The robot-side half of a manual tool changer; 1,000 a year. Datum: middle of the joint face, z toward the tool, angles from the lever side.

- Robot flange at z −24: ISO 9409-1-40-4-M6, dowel at 0°, screws from either side.
- Adapter spigot: 24.99 mm, 20 long.
- Locking bolt along 90° at z −11: journals 12.98 mm, and 11.98 mm from 13 mm past the axis.
- M5 × 8 stop screw from the robot face, 19 mm out at 90°.
- Index pin 5 m6 at radius 20, 19°, 12.5 deep.
- O-rings 4 × 1.5 at radius 17.6, 165° and 195°, each fed by an M5 air port.
- Latch pin 3 mm at −39°, z −11, tip at radius 23.3; may sit 0.6 nearer the joint.
- Module plate 19.7 mm from the axis at 270°, M3 at x 5.6, z −4.1 and x −5.6, z −19.9.
- Label 20 × 5.
- Lever sweeps outside radius 25.3.
- Peaks: 700 N, 50 N m bending, 40 N m torsion. Oil mist.

Several bores have to line up closely and the spigot slides in one of them, so I turn the head from 7075-T6 bar, mill it from both faces and round the rim, and hard anodise it. The body is 50 mm across, which leaves 0.3 mm under the lever.

The coating narrows each bore that it reaches by 0.025 mm. I cut the main bore to 25.035 and the bolt's bores to 13.035 and 12.035, so that they end in H7. The threads, the dowel hole and the index hole are cut to their final size and must be plugged in the bath: coated, the index hole would grip its pin by 0.038 mm instead of 0.013, and the dowel hole would end too small.

Pockets 10.6 mm wide take M6 heads; the holes behind them are tapped M8 for screws from the robot side. The thread near the latch ends 11 mm deep, short of the latch hole. That hole is drawn out by 0.8 mm toward the joint, since the pin may land there.

The index hole is 5.02 mm for the first 7 mm, where only 1.2 mm of metal separates it from a pocket, and 4.995 mm below, where the pin is pressed. The O-ring seats are undercut: their 6.4 mm mouths hold 7 mm rings.

CAD program (CadQuery, mm):

```python
"""Head."""

from math import cos, radians, sin, sqrt, tan
import cadquery as cq

BODY_D = 50
BODY_R = BODY_D / 2
HEAD_H = 24
FLAT_Y = 19.7  # axis to the flat that carries the module plate
RIM_CHAMFER = 0.5
EDGE_BREAK = 0.3
DRILL_POINT = 140
ANODISE = 0.025  # +-0.003
GROWTH = ANODISE / 2
H7_ALLOWANCE = 2 * GROWTH + 0.01  # a bore cut so much over size leaves the bath in the middle of H7
PITCH_R = 20
MOUNT_COUNT = 4
MOUNT_ANGLE = 45
MOUNT_ANGLES = [MOUNT_ANGLE + 360 * k / MOUNT_COUNT for k in range(MOUNT_COUNT)]
MOUNT_THREAD = 8
SHORT_THREAD_DEPTH = 11  # the head's last thread ends before the latch hole, so that no M8 screw can reach the pin
MOUNT_SINK_D = 8.7
CENTRING_D = 25 + H7_ALLOWANCE  # 25 H7 when anodised
CENTRING_CHAMFER = 0.9
DOWEL_D = 6  # H7
DOWEL_DEPTH = 8
POCKET_W = 10.6  # for the head of an ISO 4762 M6
POCKET_DEPTH = 6.8
POCKET_FLARE = 0.5
POCKET_ROOT_R = 0.3
POCKET_SINK_D = 8.1  # only deburred, so that the M6 head keeps its seat
MOUTH_CHAMFER = 0.6  # lead-in of the head's bore
INDEX_D = 5
INDEX_ANGLE = 19
INDEX_DEPTH = 12.5
INDEX_SEAT_D = INDEX_D - 0.005  # +-0.004: a light press, in the full metal beyond the screw pocket
INDEX_MOUTH_D = INDEX_D + 0.02  # props the pin, and leaves the thin web beside the pocket unstrained
INDEX_MOUTH_DEPTH = POCKET_DEPTH + 0.2
PIN_CHAMFER = 0.2
BOLT_Z = -11
BOLT_BORE_D = 13 + H7_ALLOWANCE  # 13 H7 when anodised
FOOT_BORE_D = 12 + H7_ALLOWANCE  # 12 H7 when anodised
CAM_L = 26
BORE_STEP = CAM_L / 2 + 0.3  # main axis to the foot's bearing
STOP_Y = 19
STOP_THREAD = 5
STOP_SINK_D = 5.5
LATCH_ANGLE = -39
LATCH_HOLE_D = 3.4
LATCH_HOLE_DEPTH = 2.5
LATCH_OVERRUN = 0.8  # the hole is oblong toward the joint face, so that the pin drops in wherever the dog stops the bolt
PORT_ANGLES = (195, 165)  # port 1 is plugged, port 2 open
HEAD_PORT_Z = -14
PORT_THREAD = 5
PORT_THREAD_DEPTH = 5.3
PORT_DEPTH = 8.6
PORT_SINK_D = 5.5
SPOT_D = 8.8
SPOT_DEPTH = 0.5
SPOT_R = BODY_R - SPOT_DEPTH
AIR_R = 17.6
AIR_D = 3  # wider than the bore of an M5 fitting
SEAL_MOUTH_D = 6.4  # the undercut seat's lip is 0.3 narrower than the smallest O-ring, which snaps in behind it
SEAL_SEAT_DEPTH = 1.2  # 20 % squeeze
SEAL_WALL_ANGLE = 60
SEAL_FLOOR_D = SEAL_MOUTH_D + 2 * SEAL_SEAT_DEPTH / tan(radians(SEAL_WALL_ANGLE))
LABEL_L = 20
LABEL_W = 5
LABEL_PLAY = 0.2
LABEL_DEPTH = 2.2
LABEL_R = BODY_R - LABEL_DEPTH
HEAD_LABEL = (180, -5.1)  # angle, z
PLATE_THREAD = 3
PLATE_SINK_D = 3.3
PLATE_THREAD_DEPTH = 5.4
PLATE_DRILL_DEPTH = 6.6
PLATE_SCREW_X = 5.6
HEAD_SCREWS = [(PLATE_SCREW_X, -4.1), (-PLATE_SCREW_X, -19.9)]  # x, z, either side of the bolt
TAP_DRILL = {2: 1.6, 3: 2.5, 5: 4.2, 6: 5, 8: 6.8}


def polar(r, angle):
    return r * cos(radians(angle)), r * sin(radians(angle))


def radial(r, angle, z):
    """The plane that looks outward at this place; its X runs round the body."""
    return cq.Plane((*polar(r, angle), z), (*polar(1, angle + 90), 0), (*polar(1, angle), 0))


def robot_side(x, y, z):
    """The plane that looks toward the robot at this place."""
    return cq.Plane((x, y, z), (1, 0, 0), (0, 0, -1))


def underside(x, z, depth=FLAT_Y):
    """The plane that looks toward the module, so far under the main axis."""
    return cq.Plane((x, -depth, z), (1, 0, 0), (0, -1, 0))


def half_section(points):
    """The section of a round feature, from (radius, z) corners."""
    return cq.Workplane("XZ").polyline(points).close()


def point_length(d):
    return d / 2 / tan(radians(DRILL_POINT / 2))


def blind_hole(d, depth, sink_d=None, drill_d=None, drill_depth=None):
    """A hole below z = 0 with its countersink; a tapped or reamed one is drilled smaller and deeper."""
    mouth = [(sink_d / 2, 0), (d / 2, (d - sink_d) / 2)] if sink_d else [(d / 2, 0)]
    pilot = [(drill_d / 2, -depth), (drill_d / 2, -drill_depth)] if drill_d else []
    tip = (drill_depth or depth) + point_length(drill_d or d)
    section = half_section([(0, 0), *mouth, (d / 2, -depth), *pilot, (0, -tip)])
    return section.revolve(360, (0, 0, 0), (0, 1, 0)).val()


def pin_pilot(d, depth):
    """Diameter and depth of the drilling under a reamed pin hole."""
    return round(d) - 0.2, depth + 1


def pin_hole(d, depth):
    return blind_hole(d, depth, d + 2 * PIN_CHAMFER, *pin_pilot(d, depth))


def pocket_lip():
    """Where the straight wall of a screw pocket ends and its 45 degree flare begins."""
    return sqrt(BODY_R**2 - (POCKET_W / 2 + POCKET_FLARE) ** 2) - POCKET_FLARE


def screw_pocket():
    """A pocket below z = 0, open to the rim on +X."""
    half, lip, beyond = POCKET_W / 2, pocket_lip(), 3
    return (
        cq.Workplane("XY")
        .moveTo(PITCH_R, -half)
        .lineTo(lip, -half)
        .lineTo(lip + beyond, -half - beyond)
        .lineTo(lip + beyond, half + beyond)
        .lineTo(lip, half)
        .lineTo(PITCH_R, half)
        .threePointArc((PITCH_R - half, 0), (PITCH_R, -half))
        .close()
        .extrude(-POCKET_DEPTH)
        .faces("<Z")
        .edges()
        .fillet(POCKET_ROOT_R)
        .val()
    )


def label_seat():
    return (
        cq.Workplane("XY")
        .slot2D(LABEL_L + LABEL_PLAY, LABEL_W + LABEL_PLAY)
        .extrude(LABEL_DEPTH + 1, taper=-45)
        .val()
    )


def body_half(face_z, port_z, label, screws, tapped_through):
    """What head and adapter have in common, from the joint face to the mounting face at face_z."""
    way = 1 if face_z > 0 else -1
    body = (
        cq.Workplane("XY")
        .circle(BODY_R)
        .extrude(face_z)
        .edges()
        .filter(lambda e: abs(e.Center().z - face_z) < 0.01)
        .chamfer(RIM_CHAMFER)
    )
    # Screw pockets and mounting holes
    pocket = screw_pocket()
    for angle in MOUNT_ANGLES:
        place = cq.Plane((0, 0, 0), (*polar(1, angle), 0), (0, 0, -way))
        body = body.cut(pocket.moved(cq.Location(place)))
    body = body.edges().filter(lambda e: abs(e.Center().z) < 0.01).chamfer(EDGE_BREAK)
    wall = abs(face_z) - POCKET_DEPTH
    for angle in MOUNT_ANGLES:
        floor = cq.Plane((*polar(PITCH_R, angle), way * POCKET_DEPTH), (1, 0, 0), (0, 0, -way))
        body = body.cut(blind_hole(TAP_DRILL[MOUNT_THREAD], wall, POCKET_SINK_D).moved(cq.Location(floor)))
        face = cq.Plane((*polar(PITCH_R, angle), face_z), (1, 0, 0), (0, 0, way))
        thread = wall if angle in tapped_through else SHORT_THREAD_DEPTH
        body = (
            body.copyWorkplane(cq.Workplane(face))
            .pushPoints([(0, 0)])
            .cskHole(MOUNT_THREAD, MOUNT_SINK_D, 90, thread)
        )
    # Flat and tapped holes for the module plate
    body = body.cut(cq.Workplane(underside(0, 0)).rect(3 * BODY_D, 3 * BODY_D).extrude(BODY_R))
    plate_hole = blind_hole(PLATE_THREAD, PLATE_THREAD_DEPTH, PLATE_SINK_D, TAP_DRILL[PLATE_THREAD], PLATE_DRILL_DEPTH)
    for x, z in screws:
        body = body.cut(plate_hole.moved(cq.Location(underside(x, z))))
    # Air ports, each with its spot face and its drilling from the joint face
    spot = cq.Solid.makeCone(SPOT_D / 2, SPOT_D / 2 + 1, 1)
    port = blind_hole(PORT_THREAD, PORT_THREAD_DEPTH, PORT_SINK_D, TAP_DRILL[PORT_THREAD], PORT_DEPTH)
    for angle in PORT_ANGLES:
        place = cq.Location(radial(SPOT_R, angle, port_z))
        body = body.cut(spot.moved(place)).cut(port.moved(place))
        joint = cq.Plane((*polar(AIR_R, angle), 0), (1, 0, 0), (0, 0, -way))
        body = body.cut(blind_hole(AIR_D, abs(port_z)).moved(cq.Location(joint)))
    return body.cut(label_seat().moved(cq.Location(radial(LABEL_R, *label))))


def head_bore():
    """The head's bore, from the robot face to the joint face."""
    r = CENTRING_D / 2
    return [(r + CENTRING_CHAMFER, -HEAD_H), (r, -HEAD_H + CENTRING_CHAMFER), (r, -MOUTH_CHAMFER), (r + MOUTH_CHAMFER, 0)]


head = body_half(-HEAD_H, HEAD_PORT_Z, HEAD_LABEL, HEAD_SCREWS, MOUNT_ANGLES[:-1])
head = head.cut(half_section([(0, -HEAD_H), *head_bore(), (0, 0)]).revolve(360, (0, 0, 0), (0, 1, 0)))

# Cross bore for the bolt's two journals
head = (
    head.copyWorkplane(cq.Workplane(radial(BODY_R, 90, BOLT_Z)))
    .pushPoints([(0, 0)])
    .cskHole(BOLT_BORE_D, BOLT_BORE_D + 2 * EDGE_BREAK, 90, BODY_R + BORE_STEP)
)
foot_bore = blind_hole(FOOT_BORE_D, BODY_R - BORE_STEP, FOOT_BORE_D + 2 * EDGE_BREAK)
head = head.cut(foot_bore.moved(cq.Location(radial(-BORE_STEP, 90, BOLT_Z))))

# Stop screw and dowel hole in the robot face
stop_hole = blind_hole(STOP_THREAD, HEAD_H + BOLT_Z, STOP_SINK_D)
head = head.cut(stop_hole.moved(cq.Location(robot_side(0, STOP_Y, -HEAD_H))))
head = head.cut(pin_hole(DOWEL_D, DOWEL_DEPTH).moved(cq.Location(robot_side(PITCH_R, 0, -HEAD_H))))

# Index pin and seal seats in the joint face
index = polar(PITCH_R, INDEX_ANGLE)
head = head.cut(pin_hole(INDEX_SEAT_D, INDEX_DEPTH).translate(cq.Vector(*index, 0)))
head = head.copyWorkplane(cq.Workplane("XY")).pushPoints([index]).hole(INDEX_MOUTH_D, INDEX_MOUTH_DEPTH)
seal_seat = cq.Solid.makeCone(SEAL_FLOOR_D / 2, SEAL_MOUTH_D / 2, SEAL_SEAT_DEPTH)
for angle in PORT_ANGLES:
    head = head.cut(seal_seat.translate(cq.Vector(*polar(AIR_R, angle), -SEAL_SEAT_DEPTH)))

# Latch hole
head = head.cut(
    cq.Workplane(radial(BODY_R, LATCH_ANGLE, BOLT_Z + LATCH_OVERRUN / 2))
    .slot2D(LATCH_OVERRUN + LATCH_HOLE_D, LATCH_HOLE_D, 90)
    .extrude(-LATCH_HOLE_DEPTH)
)

result = head
```
